- Cross wall inside a welded sheet-steel arm. It anchors the removable plate that carries the arm's pivot gear.
- Space: 128 mm between the arm's bottom and top sheets; 87 mm from the front wall's inner face to the removable plate.
- The plate is held by three M6 screws, at mid-height and 48 mm above and below it. They reach 12 mm past the plate.
- Two bundles of leads run along the front wall and must pass, 37 mm above and below mid-height. Each is up to 20 mm high and reaches 23 mm from the wall.
- Load: up to 500 N·m tipping the plate about its level middle line. Assume that one bulkhead may take it all.
- The plate comes off for service.
- 100 a year.

The screws decide the thickness. They enter the edge of the plate, so I take 12 mm S235, which leaves 3 mm of steel on each side of an M6 thread and welds readily to the arm's sheets.

If one bulkhead takes the whole 500 N·m, the two outer screws, 96 mm apart, carry 500 / 0.096 = 5.2 kN each. The threads are 14 mm deep, more than twice the screw's diameter. They are cut after welding, so that heat cannot pull them out of place.

The blank fills the arm's section, 87 x 128 mm, and can be welded along its edges. For the leads, two notches open toward the front wall, 24 mm high and 26 mm deep, with round ends. Open notches let the laser cut them with the outline, and the wall closes them. They stay on the side away from the threads.

CAD program (CadQuery, mm):

```python
"""Bulkhead. Mid-height is z = 0; the front wall's inner face lies at y = -241 and the removable plate at y = -154."""

import cadquery as cq

PITCH = {3: 0.5, 4: 0.7, 5: 0.8, 6: 1, 8: 1.25, 10: 1.5, 12: 1.75, 20: 2.5}
plate_t = 12  # thickness of the bulkhead
arm_h = 134
arm_back = -146
arm_front = -244
arm_t = 3
hatch_t = 8
harness_z = 37

hatch_screws = [(z, 0) for z in (-48, 0, 48)]


def blind_tap(body, places, m, depth):
    """A thread with its core hole two pitches deeper."""
    return (
        body.pushPoints(places)
        .hole(m, depth)
        .pushPoints(places)
        .hole(m - PITCH[m], depth + 2 * PITCH[m])
    )


arm_room = arm_h / 2 - arm_t
front = arm_front + arm_t
back = arm_back - hatch_t

slots = (
    cq.Workplane("YZ")
    .pushPoints([(front, -harness_z), (front, harness_z)])
    .slot2D(52, 24)
    .extrude(plate_t, both=True)
)

p = (
    cq.Workplane("XY", origin=(0, (front + back) / 2, 0))
    .box(plate_t, back - front, 2 * arm_room)
    .cut(slots)
    .copyWorkplane(cq.Workplane("ZX", origin=(0, back, 0)))
)
p = blind_tap(p, hatch_screws, 6, 14)

result = p
```
